Design the lower skin of a drone's right inner wing panel. In the panel's frame, x runs aft from the main spar, y outboard, and z up from the chord plane.

The panel fills y 84 to 392 between pod and boom. Its leading edge runs from x -136 to -70, and its chord from 304 to 194 mm. The section is 12% thick with 2.5% camber. The upper skin meets this one in the chord plane. ABS ribs with their inboard faces at y 84.1, 240 and 388.9 lie 1.1 inside the outer surface. A liner behind the leading edge gives 10 of lap. At y 150 a probe holder, 10 wide, reaches 5 back from the leading edge, flush with the surface.

The boom can twist the panel with 16 N m. Skin temperatures run from -20 to 70 °C. Make 200 a year.

Upper and lower skins form a closed tube that resists the boom's twist. At the narrow end it encloses about 3,090 mm², so the shear is 16,000 / (2 x 3,090) = 2.6 N/mm. In a 0.9 wall that is 2.9 MPa, which ABS carries easily.

On three ribs alone the skin would wrinkle well before that, though. Behind 30% of the chord it is almost flat, and the outer two ribs, each 3 thick, leave a field of about 146 x 155 between them. With a modulus of 2,200 MPa, this buckles in shear at 8.9 x 2,060 x (0.9 / 146)² = 0.7 MPa. At 16 N m the field's mean shear is 2.2 MPa, so it would wrinkle from about 5 N m, and the panel would then twist more easily. The ribs' designer is therefore asked for two more ABS ribs in each bay, also 3 thick, with inboard faces at y 136, 188, 290 and 339. Their noses are stepped to clear the liner, as at y 240. The first two are cut out like the one at y 240, whose front slot also lets the probe's hoses through. In the other two that slot would break through the top edge, so they get only the holes for the spars and the wires. The four leave at most 49 clear, which raises the limit to at least 5.34 x 2,060 x (0.9 / 49)² = 3.7 MPa. At 70 °C ABS keeps only about three quarters of its modulus. On three ribs the skin would then wrinkle from about 4 N m, but with the new ribs the bay at the narrow end, 47 clear, still holds 5.34 x 1,545 x (0.9 / 47)² = 3.0 MPa, just above the 2.9 MPa there. The new ribs are glued to the skin's plain inside like the other three, so its shape is the same with them, but it takes the full 16 N m without wrinkling only when all four are in.

ABS also expands with the ABS ribs, so the glue isn't sheared each time the wing warms. The sheet is drawn into a hollow tool, which makes the outside, the face that the air sees, the accurate one. A lower skin opens upward along its whole length and leaves the tool freely.

With a 0.9 wall, 0.2 remains over the ribs for glue. The edges stop 0.08 short of the chord plane and of both end faces, for the seams. A routed notch, 10.4 wide and 5.2 deep, gives the probe's holder 0.2 of play.

The model, in FreeCAD:

```python
"""Inner bottom skin right."""

import math

import FreeCAD as App
import Part
from FreeCAD import Vector

SKIN = 0.9
SEAM = 0.08  # half the bond line between two shells
BOND = 0.1  # bond line between faces, and the play of a bonded seat that is turned or ground
THICKNESS, CAMBER, EDGE = 0.12, 0.025, 1.05  # shares of the chord; half the trailing edge
ROOT_Y, BOOM_Y, PYLON_WIDTH = 84, 415, 46
PYLON_Y = (BOOM_Y - PYLON_WIDTH / 2, BOOM_Y + PYLON_WIDTH / 2)
INNER = ((70, -139, 309), (PYLON_Y[0], -70, 194), CAMBER)  # two stations of y, leading edge and chord; camber
PITOT_Y = 150
PITOT_NOTCH = (5, 10)


def foil_point(lead, chord, y, s, way, camber, inset=0):
    """A point of a four-digit aerofoil's upper (way 1) or lower side, s squared of the way along the chord."""

    def outside(s):
        u = s * s
        half = 5 * THICKNESS * (0.2969 * s - 0.126 * u - 0.3516 * u**2 + 0.2843 * u**3 - 0.1036 * u**4)
        return Vector(lead + u * chord, y, chord * (4 * camber * u * (1 - u) + way * half) + way * EDGE * u)

    along = outside(s + 1e-4) - outside(s - 1e-4)
    along.normalize()
    return outside(s) + Vector(along.z, 0, -along.x) * (way * inset)


def spline(points, first, last, step):
    """A cubic spline through evenly spaced parameters, with the given derivatives at its ends."""
    n = len(points) - 1
    slopes = [first] + [Vector() for _ in range(n - 1)] + [last]
    for _ in range(60):
        for i in range(1, n):
            slopes[i] = ((points[i + 1] - points[i - 1]) * (3 / step) - slopes[i - 1] - slopes[i + 1]) * 0.25
    poles = [points[0], points[0] + first * (step / 3)]
    for i in range(1, n):
        poles.append(points[i] * 2 - points[i + 1] + (slopes[i] * 2 + slopes[i + 1]) * (step / 3))
    poles += [points[n] - last * (step / 3), points[n]]
    curve = Part.BSplineCurve()
    curve.buildFromPolesMultsKnots(poles, [4] + [1] * (n - 1) + [4], [k * step for k in range(n + 1)], False, 3)
    return curve.toShape()


def foil(lead, chord, y, camber=0, inset=0, upto=1):
    """An aerofoil at y, inset from the outside and cut off at a share of its chord."""
    sides, ends = [], []
    step = math.sqrt(upto) / 10
    for way in (1, -1):
        def at(s):
            return foil_point(lead, chord, y, s, way, camber, inset)

        points = [at(k * step) for k in range(11)]
        first, last = [(at(s + 1e-3) - at(s - 1e-3)) * (1 / 2e-3) for s in (0, 10 * step)]
        sides.append(spline(points, first, last, step))
        ends.append(points[-1])
    return Part.Wire([sides[0], Part.makeLine(ends[0], ends[1]), sides[1]])


def station(panel, y):
    """Leading edge and chord of a tapered panel at y."""
    (y0, lead0, chord0), (y1, lead1, chord1), _ = panel
    share = (y - y0) / (y1 - y0)
    return lead0 + share * (lead1 - lead0), chord0 + share * (chord1 - chord0)


def panel_solid(panel, y0, y1, inset=0, upto=1):
    """A length of a panel, or of the room inside it."""
    return Part.makeLoft([foil(*station(panel, y), y, panel[2], inset, upto) for y in (y0, y1)], True, True)


def skin(panel):
    """The lower skin of the right inner panel; it meets the upper one in the chord's plane."""
    y0, y1 = ROOT_Y + SEAM, PYLON_Y[0] - SEAM
    shell = panel_solid(panel, y0, y1).cut(panel_solid(panel, y0 - 1, y1 + 1, SKIN, 0.993))
    below = Part.makeBox(400, 400, 50, Vector(-200, 50, -SEAM - 50))
    return shell.common(below)


def pitot_opening(play=2 * BOND):
    """The notch in the leading edge that the pitot tube's holder fills."""
    dx, dy = 2 * (PITOT_NOTCH[0] + play), PITOT_NOTCH[1] + 2 * play
    lead = station(INNER, PITOT_Y)[0]
    block = Part.makeBox(dx, dy, 60, Vector(lead - dx / 2, PITOT_Y - dy / 2, -30))
    return block.makeFillet(2, [e for e in block.Edges if e.BoundBox.ZLength > 50])


result = skin(INNER).cut(pitot_opening())
Part.show(result)
```
